This is the first gear in the valve drive of a syringe pump. All distances are from the stepper's front face.

The motor's shaft is 5 mm with a flat 0.5 mm deep, and ends at 12.5. Its pilot boss stands out to 3.5. The gear drives a 48-tooth spur wheel of module 0.5 and 20° pressure angle on 18 mm centres; that wheel is 4 mm wide and lies from 8.9 to 12.9. A screw head on the next shaft turns at 13.3, so stop short of it. Working torque is 0.2 N m at up to 400 rpm, in both directions, and the motor can hold 0.5 N m. It runs greased in a closed case, and must come off the shaft when a motor is replaced. Annual quantity is 500.

Centres of 18 mm at module 0.5 make 72 teeth in all, so this gear has 24 and a pitch diameter of 12 mm.

At 0.2 N m a tooth carries 0.2/0.006 = 33 N. Over 4 mm that bends it at 33/(4 x 0.5 x 0.34) = 49 MPa, and at the motor's full hold at about 120. 42CrMo4, bought tempered to 30 HRC, takes this without heat treatment after cutting. The blank and bore are turned in one chucking and the teeth hobbed on that bore.

The teeth are 4.4 mm wide and cover the wheel on both sides. Behind them is a hub, 4.8 mm long, for an M3 set screw on the shaft's flat, so the gear comes off without a press. The hub's diameter is 10.5 mm. That is just under the 10.75 mm root circle, and the hob can run out over it.

The model, in build123d:

```python
"""Motor pinion. The hub's end is z = 0 and lies 3.8 mm ahead of the stepper's front face; z points away from the motor."""

import math
from build123d import *

SET_M = 3
VALVE_MOTOR = dict(side=50.8, length=54.5, flange=4.6, front=11, rear=14, notch=18, flat=14.3, pattern=41, thread=4, pilot=22, boss=3.5, shaft=12.5, shaft_d=5)
MODULE, BACKLASH = 0.5, 0.04
PINION_TEETH = 24
PINION_HUB_D = 10.5
PINION_HUB_L = 4.8
PINION_W = 4.4
PINION_BORE = VALVE_MOTOR["shaft_d"]
DOWN = (180, 0, 0)
ON_FLOOR = (Align.CENTER, Align.CENTER, Align.MIN)


def turned(*profile):
    """A solid of revolution about z, through the points (radius, z)."""
    with BuildPart() as solid:
        with BuildSketch(Plane.XZ):
            with BuildLine():
                Polyline(*profile, close=True)
            make_face()
        revolve(axis=Axis.Z)
    return solid.part


def rod(d, length):
    """Room of a plain hole, down from z = 0."""
    return turned((0, 0), (d / 2, 0), (d / 2, -length), (0, -length))


def radial(radius, z, angle):
    """A place on a hub's rim, its +z pointing outward."""
    return Rot(0, 0, angle) * Location((radius, 0, z), (0, 90, 0))


def gear_radii(teeth):
    """Root and tip radius."""
    return MODULE * (teeth / 2 - 1.25), MODULE * (teeth / 2 + 1)


def gear_outline(teeth):
    """Involute spur teeth of 20 degrees, one centred on +x."""
    pitch_r, (root, tip) = MODULE * teeth / 2, gear_radii(teeth)
    base = pitch_r * math.cos(math.radians(20))
    involute = lambda r: math.tan(a := math.acos(min(base / r, 1))) - a
    half = lambda r: (math.pi * MODULE / 2 - BACKLASH) / (2 * pitch_r) + involute(pitch_r) - involute(r)
    at = lambda r, a: (r * math.cos(a), r * math.sin(a))
    start, step = max(base, root), 2 * math.pi / teeth
    with BuildSketch() as outline:
        with BuildLine():
            for k in range(teeth):
                for s in (-1, 1):
                    ThreePointArc(*[at(r, k * step + s * half(r)) for r in (start, pitch_r, tip)])
                    if start > root:
                        Line(at(root, k * step + s * half(root)), at(start, k * step + s * half(start)))
                Line(at(tip, k * step - half(tip)), at(tip, k * step + half(tip)))
                Line(at(root, k * step + half(root)), at(root, (k + 1) * step - half(root)))
        make_face()
    return outline.sketch


def set_screw_holes(outside, z, *angles):
    with Locations(*[radial(outside / 2, z, a) for a in angles]):
        add(rod(SET_M, outside / 2), mode=Mode.SUBTRACT)


with BuildPart() as pinion:
    Cylinder(PINION_HUB_D / 2, PINION_HUB_L, align=ON_FLOOR, rotation=(0, 0, 180))
    with BuildSketch(Plane.XY.offset(PINION_HUB_L)):
        add(gear_outline(PINION_TEETH))
    extrude(amount=PINION_W)
    with Locations(Location((0, 0, 0), DOWN)):
        CounterSinkHole(PINION_BORE / 2, PINION_BORE / 2 + 0.3, counter_sink_angle=90)
    set_screw_holes(PINION_HUB_D, PINION_HUB_L / 2, 0)

result = pinion.part
```
